Needed: the removable underside of a tool that cuts slots in board edges. It closes the blade's chamber, and the tool slides on it. Coordinates: x back from the front, y from the centre, z up from the bench.

- The base above has its flat joint face at z 9.5, with M4 threads at x 8.5, y ±52.5 and x 116, y ±47.
- The base's outline runs to x 127 and y ±58.8, and bulges to y 79.5 round a chip outlet at x 100, y 64.
- From x 18 to 61 the base's side at negative y is set back to y -55.5. The tilting fence's quadrant hangs there, its inner face at y -56, and reaches down past the joint face to z 2.
- The blade is 100 mm across and 4 mm thick, mid-plane z 9.5. Its centre moves from x 54 to x 29.6, and it comes out through the front.
- The blade's nut is 30 mm across and reaches down to z 3.5, the spindle's end to z 3.2.
- Sole and joint face must be parallel, as they set the slot's height.
- It carries the tool's 30 N weight and meets flying chips. 40,000 a year.

The cover sets the slot's height, so it has to be stiff and flat: die-cast A380, with sole, joint face and front milled after casting.

It is 9.5 mm deep. A pocket for blade and chips leaves a 2.5 mm floor, which clears the spindle's end by 0.7 mm and the nut by 1 mm. The pocket's sides stand about 2.7 mm outside the resting blade, and it runs on under the chip outlet.

The front notch is 90 mm wide. At full travel the blade is about 81 mm wide at the front face, so it passes freely. The notch goes down to z 7, half a millimetre below the blade, and is open at the top, so the die needs no slide for it.

Four countersunk holes take M4 screws whose heads stay just inside the sole and cannot scratch the work. The rear is hollowed from above as well, to avoid thick metal.

The part in FreeCAD (millimetres):

```python
"""Blade cover."""

import math
import FreeCAD as App
import Part
from FreeCAD import Vector

DRAFT, WALL, STOCK = 1.5, 2.5, 0.5
BLADE_Z = 9.5
FACE_X = 0.1
BASE_L, BASE_Y, RECESS_Y, MOUTH_Y = 127, 58.8, 55.5, 45
COVER_SCREWS = [(x, s * y) for x, y in ((8.5, 52.5), (116, 47)) for s in (-1, 1)]
SIDES = (-1, 1)


def rise(length, angle=DRAFT):
    return length * math.tan(math.radians(angle))


def rect(u0, u1, v0, v1):
    return [(u0, v0), (u1, v0), (u1, v1), (u0, v1)]


def outline(z, points, r=0, inset=0):
    """A wire from counterclockwise corners (u, v) or (u, v, radius), moved inwards by the inset."""
    corners = [(*p, r)[:3] for p in points]
    bends = []
    for i, (u, v, radius) in enumerate(corners):
        u0, v0, _ = corners[i - 1]
        u1, v1, _ = corners[(i + 1) % len(corners)]
        a = Vector(u - u0, v - v0, 0).normalize()
        b = Vector(u1 - u, v1 - v, 0).normalize()
        inwards = Vector(-a.y - b.y, a.x + b.x, 0)
        corner = Vector(u, v, z) + inwards * (inset / (1 + a.dot(b)))
        if radius:
            turn = math.atan2(a.cross(b).z, a.dot(b))
            radius -= math.copysign(inset, turn)
            reach = radius * math.tan(abs(turn) / 2)
            middle = corner + (b - a).normalize() * (radius / math.cos(turn / 2) - radius)
            bend = [corner - a * reach, middle, corner + b * reach]
        else:
            bend = [corner]
        bends.append(bend)

    edges = []
    start = bends[0][-1]
    for bend in bends[1:] + bends[:1]:
        edges.append(Part.LineSegment(start, bend[0]).toShape())
        if len(bend) == 3:
            edges.append(Part.Arc(*bend).toShape())
        start = bend[-1]
    return Part.Wire(edges)


def prism(z, points, depth, draft, r=0):
    """An outline, extruded from the height z; it narrows by the draft."""
    far = outline(z + depth, points, r, rise(abs(depth), draft))
    return Part.makeLoft([outline(z, points, r), far], True, True)


CAST_X = FACE_X - STOCK
SOLE = [(CAST_X, -BASE_Y), (15.5, -BASE_Y), (18, -RECESS_Y), (61, -RECESS_Y), (63, -BASE_Y), (BASE_L, -BASE_Y, 3), (BASE_L, BASE_Y, 3), (115.5, BASE_Y, 2), (115.5, 79.5, 14), (88, 79.5, 14), (60, BASE_Y, 20), (CAST_X, BASE_Y)]
CHAMBER = [(3.3, -47, 1), (11, -48, 2), (15, -52.7, 2), (107, -52.7, 52), (107, 38, 6), (112.5, 58, 6), (112.5, 76.5, 11), (89, 76.5, 11), (59, 52.7, 20), (15, 52.7, 2), (11, 48, 2), (3.3, 47, 1)]
HEEL = [(66, -55.6), (110, -55.6), (110, -41), (123, -41), (123, 41), (112, 41), (110.5, -8), (102, -33), (86, -46.5)]


def cover_casting():
    top = BLADE_Z + STOCK
    depth = top - WALL
    casting = prism(top, SOLE, -top - STOCK, DRAFT)
    casting = casting.cut(prism(top, CHAMBER, -depth, 3))
    casting = casting.cut(prism(top, HEEL, -depth, 3, 2))
    casting = casting.cut(prism(top, rect(-1, 5, -MOUTH_Y, MOUTH_Y), -WALL - STOCK, 3))
    for s in SIDES:
        core = Part.makeCone(2.5, 2.5 - rise(depth, 3), depth, Vector(121.3, s * 53.1, top), Vector(0, 0, -1))
        casting = casting.cut(core)  # cores the corner
    return casting


# sole, seam and front are milled
milled = Part.makeBox(130 - FACE_X, 180, BLADE_Z, Vector(FACE_X, -90, 0))

result = cover_casting().common(milled)
for x, y in COVER_SCREWS:
    hole = Part.makeCylinder(4.5 / 2, BLADE_Z + STOCK, Vector(x, y, 0))
    countersink = Part.makeCone(9.2 / 2, 0, 9.2 / 2, Vector(x, y, 0))
    result = result.cut(hole.fuse(countersink))
result = result.removeSplitter()

Part.show(result)
```
